A folded side guard on a tracked tiller leaves an opening at its front end, through which twigs and stones could reach the engine bay, and this part closes it on 300 machines a year. Seen from the front, with the shelf's inner edge at its underside as datum, the guard's 2 mm sheet forms a shelf 76 mm wide and then a wall that rises and leans inward by 8.4°; the hood's lower edge passes 116 mm above the datum and must stay free to open. The part carries no load except knocks from branches, and stays outdoors.

Nothing here needs depth, so the part is a flat plate set against the front edge of the guard. I use the guard's own material and thickness, 2 mm S235. The two then weld alike and take the same paint.

The outline copies the guard's section: 76 mm along the bottom, with the outer edge leaning in by 8.4° so that it ends flush with the wall. It rises 110 mm, which leaves 6 mm under the hood. Going higher would catch the hood as it shakes or shuts.

The lower outer corner is rounded by 3 mm, close to the guard's bend, and the free upper inner corner by 6 mm, where a hand may brush it. Laser cutting gives the slope and both radii in one pass, and there is nothing to bend.

The part in CadQuery (millimetres):

```python
"""Left guard end, seen from the front. The datum, the shelf's inner edge at its underside, lies at x = 231, y = 530; z = 0 is the face against the guard."""

import math
import cadquery as cq


def toward(centre, reach, angle):
    return centre[0] + reach * math.cos(math.radians(angle)), centre[1] + reach * math.sin(math.radians(angle))


def bearing_of(a, b):
    """The angle at which b lies from a."""
    return math.degrees(math.atan2(b[1] - a[1], b[0] - a[0]))


HOOD_FOOT = 646
FRAME_SHEET = 2
GUARDS = {1: (306, 275), -1: (-338, -327)}  # x at the foot and at the top
GUARD_ZS = (530, 735)
GUARD_SHELF = 75


def beside(a, b, along, off):
    """The point that lies so far along from a to b, and so far to the left of that line."""
    return toward(toward(a, along, bearing_of(a, b)), off, bearing_of(a, b) + 90)


def guard_path(side):
    foot, top = GUARDS[side]
    return [(foot - side * GUARD_SHELF, GUARD_ZS[0] + FRAME_SHEET / 2), (foot, GUARD_ZS[0] + FRAME_SHEET / 2), (top + side * FRAME_SHEET / 2, GUARD_ZS[1])]


side = 1

inner, foot, top = guard_path(side)
high = beside(foot, top, HOOD_FOOT - GUARD_ZS[0] - 6, -side * FRAME_SHEET / 2)
end = (
    cq.Workplane("XY")
    .polyline([(inner[0], GUARD_ZS[0]), (foot[0] + side * FRAME_SHEET / 2, GUARD_ZS[0]), high, (inner[0], high[1])])
    .close()
    .extrude(FRAME_SHEET)
    .edges("|Z and >X")
    .fillet(3)
    .edges("|Z and <X and >Y")
    .fillet(6)
)

result = end
```
